Goods on an open robot tray must not slide off when it brakes. Design the rim for the tray's floor, a 2 mm aluminium plate of 407 x 382 with 45 mm corner radii.

The rim stands on the floor and is joined to it permanently. A column in front and two posts behind, centred 80 to each side of the middle, are only 1 mm from the floor's edge, so the rim may not overhang. A divider, 402.8 long, fits lengthwise inside it.

Cases 160 high are lifted in over the rim, and the next tray's support hangs 214 above the floor: keep the rim under 50. The tray must hold two cases of 350 x 160 side by side. Its 10 kg load pushes on the rim with about 20 N in a hard stop. Spills are wiped up daily, and hands slide along the upper edge. Three trays to a robot make 600 rims a year.

A rim flush with the floor's edge, the same height all round, is a strip bent into a hoop. It is laser cut from 2 mm 5052-H32, the gauge of the floor, so that the two weld evenly. It is rolled at four corners to an outer radius of 45 and butt welded in the flat rear side, 80 right of the middle.

It stands 28 high. That stops a sliding case and leaves 186 under the next support, enough to lift in a 160 case. If the full 20 N pressed on 100 mm of the upper edge, the foot would see 560 / 67 = 8 MPa.

Inside, the tray is 403 x 378. The divider fits with 0.1 at each end, and two cases lie side by side. The inner corners have a radius of 43, so a cloth gets into them.

The laser leaves the upper edge square, and so it could cut a hand that slides along it. Both its corners are therefore chamfered by 0.3 before the strip is rolled, and the butt weld is dressed to match.

The part in build123d (millimetres):

```python
"""Tray rim. The front is -x, the right side +y. The origin lies on top of the tray's floor, 199 behind its front edge."""

from build123d import *

SHEET = 2
TRAY_FRONT = -199
TRAY_REAR = 208
TRAY_HALF = 191
TRAY_CORNER = 45
TRAY_HEIGHT = 30
POST_Y = 80
EDGE_BREAK = 0.3  # on the upper edge, where hands slide


def rounded(*corners):
    """A polygon through (x, y) or (x, y, corner radius)."""
    points = [c[:2] for c in corners]
    turn = sum(a[0] * b[1] - a[1] * b[0] for a, b in zip(points, points[1:] + points[:1]))
    with BuildSketch() as outline:
        Polygon(*(points if turn > 0 else points[::-1]), align=None)
        for x, y, radius in (c for c in corners if len(c) == 3 and c[2]):
            fillet(outline.vertices().sort_by_distance((x, y, 0))[0], radius)
    return outline.sketch


def oblong(x0, x1, half, radius=0):
    return rounded((x0, -half, radius), (x1, -half, radius), (x1, half, radius), (x0, half, radius))


def hoop(x0, x1, radius):
    """A strip rolled round a tray's width; its butt weld faces the right post."""
    with BuildSketch() as outline:
        add(oblong(x0, x1, TRAY_HALF, radius))
        add(oblong(x0 + SHEET, x1 - SHEET, TRAY_HALF - SHEET, radius - SHEET), mode=Mode.SUBTRACT)
        with Locations((x1, POST_Y)):
            Rectangle(4 * SHEET, 0.2, mode=Mode.SUBTRACT)  # the weld fills this gap
    return outline.sketch


with BuildPart() as rim:
    extrude(hoop(TRAY_FRONT, TRAY_REAR, TRAY_CORNER), TRAY_HEIGHT - SHEET)
    top = rim.edges().group_by(Axis.Z)[-1]
    chamfer([e for e in top if e.length > 2 * SHEET], EDGE_BREAK)  # the short edges face the weld

result = rim.part
```
